This piece holds a robot's touch screen on top of two aluminium uprights. Datum: the uprights' top and front face, on the centre line. Their M5 threads lie at x = ±60, 10 and 30 mm behind the front face. The screen leans back 49.5 degrees from level. Its back has M3 threads on a 210 × 80 mm pattern, centred 71 mm above and 14 mm behind the datum. Measured up the slope from that centre, the frame round the screen takes four 3.5 mm screws from behind at x = ±137, 30 below and 45 above; a small computer fixes on 58 × 49 mm, 25 above; and two M4 posts for the rear cover stand at x = ±120, 55 above. Cables come up between the uprights at x = 36, 6 mm behind the front face, and pass to the screen. A hand may push with 100 N at the screen's upper edge, 173 mm up the slope from the uprights' level. 600 a year, indoors.

Everything bolts to one sloping plane or to the uprights, so one folded sheet does the job: a 290 × 124 mm plate, a neck 150 mm wide, and a foot folded back under it onto the uprights. It is laser cut, bent and zinc plated.

The push bends the fold with 100 N × 173 mm = 17.3 N m. At 3 mm thickness that gives 77 MPa, low for S355. Stiffness decides: taken as one strip as wide as the neck, plate and foot give about 4 mm at the screen's edge, where 2 mm sheet would give 14.

The plate leans over the foot's four screws, so two slots of 66 × 20 mm let a key through. Another slot passes the screen's cable, and a 20 mm hole in the foot takes a bushing for the leads from below. The computer's holes are tapped M3. The posts' screws are countersunk, because the screen lies close in front of them.

The part in CadQuery (millimetres):

```python
"""Head bracket. A foot on the uprights (the front beams), and a plate that slopes up behind the display.
It is drawn in its place in the robot: the brief's datum lies at (0, -221, 990), y runs to the rear and z up."""

import math
import cadquery as cq

WALL = 3  # all formed covers
CLEAR = {3: 3.4, 4: 4.5, 5: 5.5, 6: 6.6, 8: 9, 10: 11}  # clearance holes, ISO 273 medium
FRONT_Y = -178
LINER_BACK = [(FRONT_Y, 370), (FRONT_Y, 1010, 140), (-137, 1086, 170), (-70, 1126, 10), (-77, 1185)]
BACK_POST_X = 120
FACE_AT, FACE_TILT = (0, -220, 1072), 49.5
BEZEL_H = 14
HEAD_SCREWS = [(side * 137, u) for side in (1, -1) for u in (-30, 45)]
BUSHING_HOLE = 20
CLIP_RISE = 6
BEAM_W = 20
BEAM_L = 40
SLOT_X = 60
FRONT_BEAM_TOP = 990
FRONT_BEAM_Y = FRONT_Y - WALL - BEAM_L / 2
FRONT_CORES = [(side * SLOT_X, FRONT_BEAM_Y + row * BEAM_W / 2) for side in (1, -1) for row in (1, -1)]
FRAME_FRONT = FRONT_BEAM_Y - BEAM_L / 2
HARNESS_X, HARNESS_Y = 36, FRAME_FRONT + CLIP_RISE
BRACKET_T, BRACKET_R, BRACKET_W, BRACKET_NECK_W, BRACKET_FROM, BRACKET_TO = 3, 3, 290, 150, -58, 66
BRACKET_N, DISPLAY_SLOT_U = -BEZEL_H - WALL, -32
DISPLAY_HOLES = (210, 80)
TABLET_U = 25
TABLET_HOLES = (58, 49)
TILT = math.radians(FACE_TILT)
HEAD = cq.Plane(FACE_AT, (1, 0, 0), (0, -math.sin(TILT), math.cos(TILT)))


def tan(degrees):
    return math.tan(math.radians(degrees))


def grid(dx, dy, x=0, y=0):
    return [(x + i * dx / 2, y + j * dy / 2) for i in (1, -1) for j in (1, -1)]


def pair(x, y=0):
    return [(x, y), (-x, y)]


def back_crest():
    """The point of the head's back that is parallel to the screen, as x and u."""
    a, b, c = (cq.Vector(0, *p[:2]) for p in LINER_BACK[1:4])
    u, v = (b - a).normalized(), (c - b).normalized()
    centre = b + (v - u).normalized() * (LINER_BACK[2][2] / math.cos(u.getAngle(v) / 2))
    return BACK_POST_X, HEAD.toLocalCoords(centre).y


BACK_POSTS = pair(*back_crest())
SUNK_D = 9  # countersink for ISO 10642 M4

tip, tip_under, low = (
    HEAD.toWorldCoords((0, u, n))
    for u, n in ((BRACKET_TO, BRACKET_N), (BRACKET_TO, BRACKET_N - BRACKET_T), (0, BRACKET_N))
)
knee = low.y - (low.z - FRONT_BEAM_TOP) / tan(FACE_TILT)
knee_inside = knee + BRACKET_T / tan(FACE_TILT / 2)
foot_end = FRONT_Y - WALL - 2
back = cq.Plane(HEAD.toWorldCoords((0, 0, BRACKET_N)), HEAD.xDir, HEAD.zDir)

# foot and neck, one bent sheet
neck = (
    cq.Workplane("YZ", origin=(-BRACKET_NECK_W / 2, 0, 0))
    .polyline([
        (tip.y, tip.z),
        (knee, FRONT_BEAM_TOP),
        (foot_end, FRONT_BEAM_TOP),
        (foot_end, FRONT_BEAM_TOP + BRACKET_T),
        (knee_inside, FRONT_BEAM_TOP + BRACKET_T),
        (tip_under.y, tip_under.z),
    ])
    .close()
    .extrude(BRACKET_NECK_W)
    .edges(cq.selectors.NearestToPointSelector((0, knee_inside, FRONT_BEAM_TOP + BRACKET_T)))
    .fillet(BRACKET_R)
    .edges(cq.selectors.NearestToPointSelector((0, knee, FRONT_BEAM_TOP)))
    .fillet(BRACKET_R + BRACKET_T)
)

plate = (
    cq.Workplane(back)
    .center(0, (BRACKET_FROM + BRACKET_TO) / 2)
    .rect(BRACKET_W, BRACKET_TO - BRACKET_FROM)
    .extrude(-BRACKET_T)
    .edges(cq.selectors.ParallelDirSelector(back.zDir))
    .fillet(10)
)

bracket = (
    neck.union(plate)
    .copyWorkplane(cq.Workplane(back))
    .pushPoints(pair(SLOT_X, 18)).slot2D(66, 20, 90)  # for the key that reaches the foot's screws
    .pushPoints([(0, DISPLAY_SLOT_U)]).slot2D(44, 16)  # display cable
    .pushPoints(HEAD_SCREWS).circle(CLEAR[4] / 2)
    .pushPoints(grid(*DISPLAY_HOLES)).circle(CLEAR[3] / 2)
    .pushPoints(grid(*TABLET_HOLES, 0, TABLET_U)).circle(3 / 2)
    .cutBlind(-BRACKET_T)
)
bracket = (
    bracket.copyWorkplane(cq.Workplane(back))
    .pushPoints(BACK_POSTS)
    .cskHole(CLEAR[4], SUNK_D, 90, depth=BRACKET_T)
)
bracket = (
    bracket.copyWorkplane(cq.Workplane("XY", origin=(0, 0, FRONT_BEAM_TOP)))
    .pushPoints(FRONT_CORES).circle(CLEAR[5] / 2)
    .pushPoints([(HARNESS_X, HARNESS_Y)]).circle(BUSHING_HOLE / 2)
    .cutBlind(BRACKET_T)
)

result = bracket
```
